The control electronics of a mobile robot are to be tested on the bench and then lowered into the robot as one unit. Design what carries them. 50 a year.

Datum: the robot's centre line (x) and driven axle (y).
- It stands on four rubber mounts, 15 mm across, with M4 threads in their tops, at x ±123, y -70 and 140.
- Free room: x ±142, y -82 to 160. Moving motors pass 9 mm below the mounts' tops; the lid is 73 mm above them.
- Units, length × width, each with an M3 screw 5 mm beyond both ends: computer 108 × 96 (sockets on one long side, needing 42 mm for plugs), safety controller 108 × 70, network switch 84 × 44, fuse holder 56 × 26, speaker 40 × 40, inertial sensor 24 × 24.
- One circuit board, 112 × 92 mm, on M3 standoffs 5 mm in from its edges.
- Together they weigh about 1.5 kg.

With 1.5 kg on four mounts, stiffness matters more than strength, and the motors below leave no depth for ribs. So it is 1.9 mm 5052 sheet, laser cut, with both side edges bent up as 12 mm lips. They stiffen it over its 232 mm length and take no room underneath. At 268 mm wide it drops in with 8 mm clear a side.

The computer stands lengthwise with its sockets toward the middle, where there is room for booted plugs. The board lies behind it, the safety controller opposite, and the small units fill the rest.

1.9 mm holds fewer than four turns of an M3 thread, so the units are screwed into clinch nuts pressed in from below, and the board stands on clinched standoffs. Everything can then be fitted and removed from above. The M4 holes at the mounts are 4.5 mm. It is anodised after cutting and bending, and before the steel nuts and standoffs are pressed in, as the bath would attack them.

CAD program (build123d, mm):

```python
"""Tray. The units stand at z = 0."""

from build123d import *

COVER_T = 1.9
FRAME_T = 3.04
SHELF_T = TRAY_T = COVER_T
THIN_R = 2
CLEAR = {3: 3.4, 4: 4.5, 5: 5.5, 6: 6.6, 8: 9}
CLINCH = {3: (4.2, 6.3, 1.5), 5: (6.4, 8.7, 2), 6: (8.7, 11, 4)}  # hole, body and height of self-clinching nuts
BELLY_Z = 27
FLOOR_Z = BELLY_Z + FRAME_T
RAIL_Z = 117
MOUNT_H = 10
MOUNT_X = 123
MOUNTS_Y = (-70, 140)
MOUNTS = [(side * MOUNT_X, y) for side in (1, -1) for y in MOUNTS_Y]
TRAY_X, TRAY_Y, TRAY_LIP = 134, (-78, 154), 12  # it leaves the drivers' bay open; no unit lies under it
TRAY_Z = RAIL_Z + MOUNT_H + TRAY_T
EAR = 10
UNITS = {  # length, width, height, sockets, and places as x, y, z, angle
    "Driver": (100, 60, 32, 5, [(-66, -126, FLOOR_Z, 0), (66, -112, FLOOR_Z, 180)]),  # each stands across the bay from its motor
    "Contactor": (54, 44, 46, 3, [(27, y, FLOOR_Z, -90) for y in (279, 203)]),
    "Precharge resistor": (40, 16, 16, 2, [(-12, 334, FLOOR_Z, 0)]),
    "Shunt regulator": (66, 46, 28, 4, [(94, 189, FLOOR_Z, 0)]),
    "Converter": (66, 46, 28, 3, [(94, y, FLOOR_Z, 0) for y in (237, 285, 333)]),
    "Fuse holder": (56, 26, 24, 2, [(-76, -62, TRAY_Z, 180)]),
    "Computer": (108, 96, 34, 5, [(68, -10, TRAY_Z, -90)]),
    "Network switch": (84, 44, 24, 6, [(-78, -20, TRAY_Z, 0)]),
    "Speaker": (40, 40, 20, 1, [(-98, 32, TRAY_Z, 0)]),
    "Inertial sensor": (24, 24, 12, 1, [(-50, 32, TRAY_Z, 90)]),
    "Safety controller": (108, 70, 32, 18, [(-62, 98, TRAY_Z, 0)]),
}
STANDOFF_D, STANDOFF_L = 4.2, 10
INTERFACE_BOARD, INTERFACE_AT = (112, 92), (61, 104, TRAY_Z - TRAY_T + STANDOFF_L)
BOARD_INSET = 5


def outline(*corners):
    """A polygon; a corner's third number rounds it."""
    with BuildSketch() as sketch:
        Polygon(*[corner[:2] for corner in corners], align=None)
        for x, y, *radius in corners:
            if radius:
                fillet(sketch.vertices().sort_by_distance((x, y, 0))[0], radius[0])
    return sketch.sketch


def folded(points, thickness, radius):
    """The section of a folded sheet: the points run along one face, with the metal on their left."""
    points = [Vector(*point) for point in points]
    ways = [(b - a).normalized() for a, b in zip(points, points[1:])]
    near, far = [], []
    for point, before, after in zip(points, ways[:1] + ways, ways + ways[-1:]):
        other = point + Vector(0, 0, thickness).cross(before + after) / (1 + before.dot(after))
        turn = before.cross(after).Z
        radii = [(), ()] if abs(turn) < 1e-6 else [(radius + thickness,), (radius,)][::1 if turn > 0 else -1]
        near.append((point.X, point.Y, *radii[0]))
        far.append((other.X, other.Y, *radii[1]))
    return outline(*near, *reversed(far))


def four(x, y):
    return [(sx * x, sy * y) for sx in (-1, 1) for sy in (-1, 1)]


def across_y(y):
    """The upright plane at y, with x to the right and z up."""
    return Plane.XZ.offset(-y)


def unit_places(name):
    return [Location((x, y, z), angle) for x, y, z, angle in UNITS[name][4]]


def ears(name):
    """Where a boxed unit's screws stand."""
    return [tuple((place * Pos(side * (UNITS[name][0] + EAR) / 2, 0)).position) for place in unit_places(name) for side in (-1, 1)]


def board_holes(size, place=Location()):
    return [tuple((place * Pos(spot)).position)[:2] for spot in four(size[0] / 2 - BOARD_INSET, size[1] / 2 - BOARD_INSET)]


INTERFACE = Location(INTERFACE_AT)
FLOOR_UNITS = [name for name, unit in UNITS.items() if unit[4][0][2] == FLOOR_Z]
TRAY_UNITS = [name for name in UNITS if name not in FLOOR_UNITS]

with BuildPart() as tray:
    section = folded([(-TRAY_X, TRAY_LIP), (-TRAY_X, -TRAY_T), (TRAY_X, -TRAY_T), (TRAY_X, TRAY_LIP)], TRAY_T, THIN_R)
    extrude(across_y(TRAY_Y[0]) * section, amount=TRAY_Y[1] - TRAY_Y[0], dir=(0, 1, 0))
    with Locations(*MOUNTS):
        Hole(CLEAR[4] / 2)
    with Locations(*[ear[:2] for name in TRAY_UNITS for ear in ears(name)]):
        Hole(CLINCH[3][0] / 2)
    with Locations(*board_holes(INTERFACE_BOARD, INTERFACE)):
        Hole(STANDOFF_D / 2)

result = tray.part
```
